This spring is the moving half of a contact that opens and closes about 100 times a second. It rides on a vibrating steel bar, on top of another leaf spring, and one M4 screw clamps both.

Take the M4 axis and the top of the lower spring as datum. The bar starts 5.5 mm behind the axis; the lower spring ends 5 mm ahead of it. The contact screw's tip, 3 mm across, comes down on your spring 32 mm ahead and 7.3 mm up, leaning back 25.5 degrees from the bar's normal, and should meet it square. In its set position it pushes the spring down 1.3 mm, and the force should be 2 to 3 N. The spring carries 1.2 A and should add little weight at its free end. 300 a year.

The contact point is 28.4 mm along the strip from where the spring leaves the one below. Spring steel 0.4 mm thick and 12.7 wide gives 3EI/L³ = 1.83 N/mm there, so about 2.4 N at 1.3 mm. The stress is 2.4 x 28 / 0.34 = 200 MPa.

To meet the screw square, the strip lies flat for 13.5 mm, rises through 25.5 degrees on a 42 mm radius, and runs on straight for 9.5 mm. The large radius spreads the bend and can be rolled without a press tool. The straight end tapers from 12.7 to 6 mm to save moving mass, and is still about 8 mm wide under the screw.

A 4.3 mm hole takes the clamp screw, in the flat and clear of the curve. The blank is laser cut from tempered strip, rolled, stress-relieved and oiled.

The part in CadQuery (millimetres):

```python
"""Front spring. The origin is where the flat ends, 8 mm ahead of the M4 axis; z = 0 is the top of the lower spring."""

import math

import cadquery as cq

CLEAR = {2.5: 2.7, 3: 3.2, 4: 4.3}
MAIN_M = 4
BAR_AT, BAR_HOLE = 5.5, 11  # the bar's start and the M4 axis, along the bar from a bend in the lower spring; FRONT_FLAT, the flat's end, counts from there too
SPRING_W = 12.7
FRONT_T = 0.4
FRONT_FLAT, FRONT_R, FRONT_BEND, FRONT_TIP_L, FRONT_TIP_W = 19, 42, 25.5, 9.5, 6


def leaf(flat, thickness, radius, angle, tip):
    """A strip that lies on z = 0 from x = -flat to 0, bends up about an inner radius, and runs on straight."""
    outer = radius + thickness

    def on_bend(r, degrees):
        a = math.radians(degrees)
        return r * math.sin(a), outer - r * math.cos(a)

    return (
        cq.Workplane("XZ")
        .moveTo(-flat, 0)
        .lineTo(0, 0)
        .threePointArc(on_bend(outer, angle / 2), on_bend(outer, angle))
        .polarLine(tip, angle)
        .polarLine(thickness, angle + 90)
        .lineTo(*on_bend(radius, angle))
        .threePointArc(on_bend(radius, angle / 2), (0, thickness))
        .lineTo(-flat, thickness)
        .close()
        .extrude(SPRING_W / 2, both=True)
    )


outer = FRONT_R + FRONT_T
bend = math.radians(FRONT_BEND)
tip_plane = cq.Plane(
    origin=(outer * math.sin(bend), 0, outer * (1 - math.cos(bend))),
    xDir=(math.cos(bend), 0, math.sin(bend)),
    normal=(-math.sin(bend), 0, math.cos(bend)),
)

# the taper to the contact
taper = (
    cq.Workplane(tip_plane)
    .polyline([(0, SPRING_W / 2), (FRONT_TIP_L, FRONT_TIP_W / 2), (FRONT_TIP_L, SPRING_W / 2)])
    .close()
    .extrude(1, both=True)
)

hole = (
    cq.Workplane("XY")
    .center(BAR_HOLE - FRONT_FLAT, 0)
    .circle(CLEAR[MAIN_M] / 2)
    .extrude(1, both=True)
)

result = (
    leaf(FRONT_FLAT - BAR_AT, FRONT_T, FRONT_R, FRONT_BEND, FRONT_TIP_L)
    .cut(hole)
    .cut(taper)
    .cut(taper.mirror("XZ"))
)
```
